The body of a closed 210 W servomotor, 120 mm long, has to hold a stator stack of 65.1 mm diameter from 23.5 to 58.5 mm behind its front end against 2.1 N m, give off its heat without a fan, and take end shields with spigots of 64.96 mm in front and 56.96 mm, 29 mm long, behind. Four M4 tie rods on a 77 mm circle, at 30, 120, 210 and 300°, pull the shields together, and four M5 screws on a 90 mm circle at 45° go in from behind the front shield, needing about 22 mm of free length beside the housing. On top, at 79.5 and 107.2 mm, sit two connectors 25 mm square, each with M3 screws on a 19.8 mm square and a bundle of leads; the inside must stay sealed to IP65, for 400 motors a year.

Most of the outline can be the same along the length, so the housing is sawn from a 6063 extrusion. The profile gives a flat top for the connectors, fins for cooling, and channels 4.6 mm wide where the rods lie outside the sealed room. It also has two hollow feet.

The front is bored to 65 mm, 58.5 mm deep, ending at a 2 mm ledge that seats the stack. Heated by 100 K, the bore opens by 0.15 mm; the stack drops in and is gripped by 0.1 mm. Behind it a 61 mm room clears the coils and ends before the front connector's screw holes, so all eight M3 holes stay blind. The rear is bored to 57 mm.

The first 18.5 mm is turned down to 69.5 mm outside, with a 45° cone behind it, since the profile's corners would block the M5 screws. That leaves a wall of 2.25 mm. Two 14 mm holes pass the leads.

CAD program (CadQuery, mm):

```python
"""Motor housing. z = 0 is its front end, its rear lies toward -z and its top toward +y.

A station (..._AT) is counted from the gearbox's mounting face, 81.5 mm ahead of the front end.
"""

import math
import cadquery as cq

PITCH = {3: 0.5, 4: 0.7, 5: 0.8, 6: 1, 8: 1.25}  # metric coarse threads
DRILL_POINT = 140
LEAD = 0.5
JOINT_AT = -24.5
NECK_END = -35.5
ADAPTER_T = 15
ADAPTER_RECESS = 1.5
MOTOR_AT = JOINT_AT + NECK_END + ADAPTER_RECESS - ADAPTER_T
MOTOR_FLANGE_T = 8
CASE_AT, CASE_L = MOTOR_AT - MOTOR_FLANGE_T, 120
CASE_FLAT, CASE_D, CASE_CORNER = 35, 72.5, 0.6
ROD_PCD = 77
ROD_ANGLE = 30
CHANNEL_W, RIB_T, RIB_R, FIN_R = 4.6, 2.2, 41.5, 45
FOOT = 37.5
FOOT_SLOT_W, FOOT_SLOT_X = 5.5, 30.5
WAIST_D, WAIST_L, WAIST_CONE = 69.5, 18.5, 22  # turned down, to clear the flange's screws
CASE_BORE, STATOR_D, STATOR_SEAT, REAR_BORE, REAR_BORE_L = 56, 65, -58.5, 57, 37
COIL_ROOM_D, COIL_ROOM_L, COIL_ROOM_R = 61, 9, 1  # it ends ahead of the power receptacle's screw holes
SOCKET_W, SOCKET_ROOM = 25, 0.3  # a receptacle's flange, and the rear one's room to the rear shield
SIGNAL_AT = CASE_AT - CASE_L + SOCKET_ROOM + SOCKET_W / 2
POWER_AT = -161
LEAD_HOLE_D, SOCKET_HOLES = 14, 19.8  # for an M23 flange receptacle, whose screw holes are blind
SMALL_THREAD = (3, 6)


def core_hole(thread_d, thread_depth):
    """Diameter and depth of the hole that is drilled for a blind thread."""
    return round(thread_d - PITCH[thread_d] + 0.01, 1), thread_depth + 2 * PITCH[thread_d]


def tapped(thread_d, thread_depth):
    """A blind tapped hole with its drill point, down from y = 0."""
    d, depth = core_hole(thread_d, thread_depth)
    point = d / 2 / math.tan(math.radians(DRILL_POINT / 2))
    return (
        cq.Workplane("XY")
        .polyline([
            (0, 0), (thread_d / 2, 0), (thread_d / 2, -thread_depth),
            (d / 2, -thread_depth), (d / 2, -depth), (0, -depth - point),
        ])
        .close()
        .revolve(360, (0, 0), (0, 1))
    )


def extrusion():
    """The extrusion: four flats, eight channels between ribs and fins, and two hollow feet."""
    near, far = CHANNEL_W / 2, CHANNEL_W / 2 + RIB_T
    sin, cos = math.sin(math.radians(ROD_ANGLE)), math.cos(math.radians(ROD_ANGLE))

    def foot(offset, size):
        root = (CASE_BORE / 2 * cos - offset * sin, CASE_BORE / 2 * sin + offset * cos)
        top = (size, (size * sin + offset) / cos)
        points = [(x, -y) for x, y in (root[::-1], top[::-1], (size, size), top, root)]
        return cq.Workplane("XY").polyline(points).close().extrude(-CASE_L)

    foot_slot = (
        cq.Workplane("XY")
        .center(FOOT_SLOT_X, -FOOT)
        .rect(FOOT_SLOT_W, 3 * RIB_T)
        .extrude(-CASE_L)
    )
    right_foot = foot(near, FOOT).cut(foot(far, FOOT - RIB_T)).cut(foot_slot)
    beside_flats = (
        cq.Workplane("XY")
        .polarArray(CASE_FLAT + RIB_T, 0, 360, 4)
        .rect(2 * RIB_T, 2 * (CASE_FLAT * sin - far) / cos)
        .extrude(-CASE_L)
    )
    flats = (
        cq.Workplane("XY")
        .polarArray(CASE_FLAT - RIB_T, 0, 360, 4)
        .rect(2 * RIB_T, 2 * (CASE_FLAT * sin - far + 1) / cos)
        .extrude(-CASE_L)
    )
    body = (
        cq.Workplane("XY")
        .circle(CASE_D / 2)
        .extrude(-CASE_L)
        .union(right_foot)
        .union(right_foot.mirror("YZ"))
        .cut(beside_flats)
        .union(flats)
    )

    for quarter in range(0, 360, 90):
        for hand in (-1, 1):
            angle = quarter + hand * ROD_ANGLE
            rod = cq.Workplane("XY").transformed(rotate=(0, 0, angle))
            body = body.union(
                rod.center((RIB_R + CASE_BORE / 2) / 2, -hand * (near + far) / 2)
                .rect(RIB_R - CASE_BORE / 2, RIB_T)
                .extrude(-CASE_L)
            )
            if math.sin(math.radians(angle)) > 0:
                body = body.union(
                    rod.center((FIN_R + CASE_BORE / 2) / 2, hand * (near + far) / 2)
                    .rect(FIN_R - CASE_BORE / 2, RIB_T)
                    .extrude(-CASE_L)
                )
            body = body.cut(
                rod.center(ROD_PCD / 2 + CHANNEL_W, 0)
                .slot2D(3 * CHANNEL_W, CHANNEL_W)
                .extrude(-CASE_L)
            )

    return (
        body.edges("|Z")
        .filter(lambda e: math.hypot(e.Center().x, e.Center().y) > RIB_R - 1)
        .fillet(CASE_CORNER)
    )


outside = WAIST_D / 2 + WAIST_CONE
waist = (
    cq.Workplane("XZ")
    .polyline([
        (WAIST_D / 2, 0), (WAIST_D / 2, -WAIST_L),
        (outside, -WAIST_L - WAIST_CONE), (outside, 0),
    ])
    .close()
    .revolve(360, (0, 0), (0, 1))
)

coil_room_end = STATOR_SEAT - COIL_ROOM_L
bores = (
    cq.Workplane("XZ")
    .lineTo(STATOR_D / 2 + LEAD, 0)
    .lineTo(STATOR_D / 2, -LEAD)
    .lineTo(STATOR_D / 2, STATOR_SEAT)
    .lineTo(COIL_ROOM_D / 2, STATOR_SEAT)
    .lineTo(COIL_ROOM_D / 2, coil_room_end + COIL_ROOM_R)
    .radiusArc((COIL_ROOM_D / 2 - COIL_ROOM_R, coil_room_end), COIL_ROOM_R)
    .lineTo(CASE_BORE / 2, coil_room_end)
    .lineTo(CASE_BORE / 2, REAR_BORE_L - CASE_L)
    .lineTo(REAR_BORE / 2, REAR_BORE_L - CASE_L)
    .lineTo(REAR_BORE / 2, LEAD - CASE_L)
    .lineTo(REAR_BORE / 2 + LEAD, -CASE_L)
    .lineTo(0, -CASE_L)
    .close()
    .revolve(360, (0, 0), (0, 1))
)

case = extrusion().cut(waist).cut(bores)

screw_hole = tapped(*SMALL_THREAD)
for at in (POWER_AT, SIGNAL_AT):
    z = at - CASE_AT
    lead_hole = (
        cq.Workplane("XZ", origin=(0, CASE_FLAT, z))
        .circle(LEAD_HOLE_D / 2)
        .extrude(12)
    )
    case = case.cut(lead_hole)
    for dx in (-SOCKET_HOLES / 2, SOCKET_HOLES / 2):
        for dz in (-SOCKET_HOLES / 2, SOCKET_HOLES / 2):
            case = case.cut(screw_hole.translate((dx, CASE_FLAT, z + dz)))

result = case
```
